- Two of these form the front of a lifting mast and hide the belt and cable in it. They go on last and come off for service.
- Datum: x forward, y from the mast's middle, z along the mast.
- Mast channel: its side walls, y = 72 to 80, end at x = 88. Each has six M3 threads at y = 75.5, 190 mm apart and symmetrical about mid-length.
- End plates: 1,008 mm apart.
- A fin 6 mm thick moves up and down in the middle. The gap round it must keep fingers out: 8 mm at most in all.
- Moving parts behind reach x = 98; fixed parts in front begin at x = 102.5, and beside the mast at y = 82.
- Load: a hand leaning with 30 N over 100 mm of height.
- 100 a year.

The section is the same over a metre of length, which calls for an extrusion: one die, then sawing and drilling. In 6063 it also matches a painted mast.

Its face is 2 mm thick, from x = 99 to 101, 1 mm clear of the parts behind and 1.5 mm of those in front. It stops 4 mm from the middle, so two strips leave the 8 mm slot. As a cantilever 68 mm wide, the face gives 30 × 68³ / (3 × 70,000 × 67) = 0.67 mm under the hand, less than the gap behind it.

The 8 mm thick root stands on the channel's wall along its whole length. The M3 screws sink into 6 mm bores and clamp 5 mm of metal. The strip is 1,007 mm long, which leaves 0.5 mm at each end. Because the holes are symmetrical, the same piece turned end for end fits the other side.

CAD program (build123d, mm):

```python
"""Mast strip."""

from functools import cache
from build123d import *

ADD = Mode.ADD
CUT = Mode.SUBTRACT
FORE = (1, 0, 0)
LEFT = (0, 1, 0)
UP = (0, 0, 1)
SIDES = (-1, 1)  # right, left
CLEAR = {2: 2.4, 2.5: 2.9, 3: 3.4, 4: 4.5, 5: 5.5, 6: 6.6, 8: 9}  # ISO 273, medium


def at(x, y, z, way=UP, across=None):
    """A place whose z axis points that way."""
    return Plane((x, y, z), x_dir=across or (LEFT if way[0] else FORE), z_dir=way).location


def outline(corners):
    """A sketch from corners (u, v) or (u, v, radius)."""
    with BuildSketch() as sketch:
        with BuildLine():
            Polyline(*[c[:2] for c in corners], close=True)
        make_face()
        for u, v, r in [c for c in corners if len(c) > 2 and c[2]]:
            fillet(sketch.vertices().sort_by_distance((u, v, 0))[0], r)
    return sketch.sketch


def prism(axis, shape, start, end, mode=ADD):
    """Extrudes a sketch or its corners: (y, z) along X, (x, z) along Y, (x, y) along Z."""
    plane, way = {"X": (Plane.YZ.offset(start), FORE), "Y": (Plane.XZ.offset(-start), LEFT), "Z": (Plane.XY.offset(start), UP)}[axis]
    extrude(plane * (outline(shape) if isinstance(shape, list) else shape), end - start, dir=way, mode=mode)


def rod(d, start, end, places=(Location(),), mode=ADD):
    """A cylinder along the z axis of each place."""
    with Locations(*[p * Pos(0, 0, (start + end) / 2) for p in places]):
        Cylinder(d / 2, abs(end - start), mode=mode)


MAST_X1 = 101
MAST_HALF = 80
BODY_Z = 682
CAP_Z = 1690
WALL_Y = 72
STRIP_SEAM_X = 88
STRIP_T = 2
STRIP_GRIP = 5
FIN_SLOT = 8
STRIP_Z = (BODY_Z + 0.5, CAP_Z - 0.5)
STRIP_SCREWS = {s: [at(STRIP_SEAM_X, s * 75.5, (BODY_Z + CAP_Z) / 2 + v, FORE) for v in range(-475, 476, 190)] for s in SIDES}


@cache
def strip_section():
    """Half of the mast's face, with the corner by which it is screwed all along the wall."""
    x = MAST_X1 - STRIP_T
    return outline([(STRIP_SEAM_X, WALL_Y, 0.5), (x, WALL_Y, 1), (x, FIN_SLOT / 2, 0.6), (MAST_X1, FIN_SLOT / 2, 0.6), (MAST_X1, MAST_HALF, 9), (STRIP_SEAM_X, MAST_HALF, 0.5)])


with BuildPart() as part:  # turned end for end, it serves on the right
    prism("Z", strip_section(), *STRIP_Z)
    rod(CLEAR[3], 0, STRIP_GRIP, STRIP_SCREWS[1], CUT)
    rod(6, STRIP_GRIP, MAST_X1 - STRIP_SEAM_X, STRIP_SCREWS[1], CUT)

result = part.part
```
